Tools are bolted to the end of a robot's last axis. This part joins them to the reducer there. 300 a year.

Datum: the reducer's output face; angles about the axis. The tool's face lies 10 mm ahead.

- Reducer: spigot of 16 mm, 3 mm high; eight M3 threads on a 39 mm circle, the first at 22.5°. Its fixed case, 73 mm across, ends 1 mm behind the datum.
- A grease plug in the middle of the output must stay within reach.
- Tool side, to ISO 9409-1-40-4-M6: 50 h8 spigot, 25 H7 recess, four M6 on a 40 mm circle at 45°, and a 6 H7 pin hole at radius 20 mm, 0°.
- Zero setting: a 4 mm gauge pin passes at radius 32 mm, 90°, then through a 4.5 mm hole in the case, and enters the wrist head behind it.
- Load: 10 kg, centred up to 140 mm ahead of the tool's face and 100 mm off the axis; 30 N m peak torque.
- Tools are changed often, amid paint mist.

Two bolt circles, 39 and 40 mm, nearly coincide. The M3 screws therefore sit between the M6 threads and the pin hole, which leaves only 1.7 mm of metal between neighbours. That, and threads that are used at every tool change, decide for steel: C45.

The M3 heads are sunk 4 mm, so the tool seats flat. At 30 N m each of the eight screws must hold 30 / 0.0195 / 8 = 192 N by friction. A class 12.9 M3, clamped with about 3 kN, holds some 360 N.

Behind the 50 mm spigot a collar, 72 mm across and 4 mm thick, reaches out far enough to carry the reamed gauge hole. It runs 1 mm clear of the fixed case.

A 16 mm bore centres the flange on the reducer and opens into the 25 mm recess, so a key reaches the grease plug. Everything round is turned from bar. The holes are then made on the mill, and the flange is blackened, which leaves its fits unchanged.

CAD program (CadQuery, mm):

```python
"""Tool flange. The tool's face is z = 0; the reducer's output face, the brief's datum, is z = -10."""

import cadquery as cq

FLANGE_X = 122
CLEARANCE = {3: 3.4, 4: 4.5, 5: 5.5, 6: 6.6, 8: 9, 10: 11, 16: 18}
COUNTERBORE = {3: 6, 4: 8, 5: 9.5, 6: 11, 8: 15, 10: 18}
ZERO_PIN = 4

SNOUT_X = 104
J6_OUT_Z = 8
J6_CASE_PCD = 64
J6_ZERO = (0, J6_CASE_PCD / 2)  # at zero the gauge pin passes the flange's collar and a spare hole of the reducer's case, and enters the head
FLANGE_T = FLANGE_X - SNOUT_X - J6_OUT_Z
FLANGE_COLLAR_D, FLANGE_COLLAR_T = 72, 4  # it carries the gauge hole
SPIGOT_D = 49.98
BORE_D, RECESS_D, RECESS_T = 16, 25, 4
EDGE = 0.5

FLANGE_BOLT, FLANGE_BOLT_PCD, FLANGE_BOLT_GRIP = 3, 39, 6
FLANGE_DOWEL, FLANGE_DOWEL_D = (20, 0), 6
ADAPTOR_BOLT, ADAPTOR_BOLT_PCD = 6, 40

collar_r, spigot_r = FLANGE_COLLAR_D / 2, SPIGOT_D / 2
bore_r, recess_r = BORE_D / 2, RECESS_D / 2
collar_z = FLANGE_COLLAR_T - FLANGE_T

# The turned section, with its edges broken
section = [
    (collar_r - EDGE, -FLANGE_T),
    (collar_r, -FLANGE_T + EDGE),
    (collar_r, collar_z - EDGE),
    (collar_r - EDGE, collar_z),
    (spigot_r, collar_z),
    (spigot_r, -EDGE),
    (spigot_r - EDGE, 0),
    (recess_r + EDGE, 0),
    (recess_r, -EDGE),
    (recess_r, -RECESS_T),
    (bore_r + EDGE, -RECESS_T),
    (bore_r, -RECESS_T - EDGE),
    (bore_r, -FLANGE_T + EDGE),
    (bore_r + EDGE, -FLANGE_T),
]

result = (
    cq.Workplane("XZ")
    .polyline(section)
    .close()
    .revolve(360, (0, 0), (0, 1))
    # Flange bolts, their heads sunk from the tool's face
    .copyWorkplane(cq.Workplane("XY"))
    .polarArray(FLANGE_BOLT_PCD / 2, 22.5, 360, 8)
    .cboreHole(CLEARANCE[FLANGE_BOLT], COUNTERBORE[FLANGE_BOLT], FLANGE_T - FLANGE_BOLT_GRIP)
    # Adaptor bolts, threaded right through
    .copyWorkplane(cq.Workplane("XY"))
    .polarArray(ADAPTOR_BOLT_PCD / 2, 45, 360, 4)
    .hole(ADAPTOR_BOLT)
    # Dowel
    .copyWorkplane(cq.Workplane("XY"))
    .pushPoints([FLANGE_DOWEL])
    .hole(FLANGE_DOWEL_D)
    # Gauge hole in the collar
    .copyWorkplane(cq.Workplane("XY"))
    .pushPoints([J6_ZERO])
    .hole(ZERO_PIN)
)
```
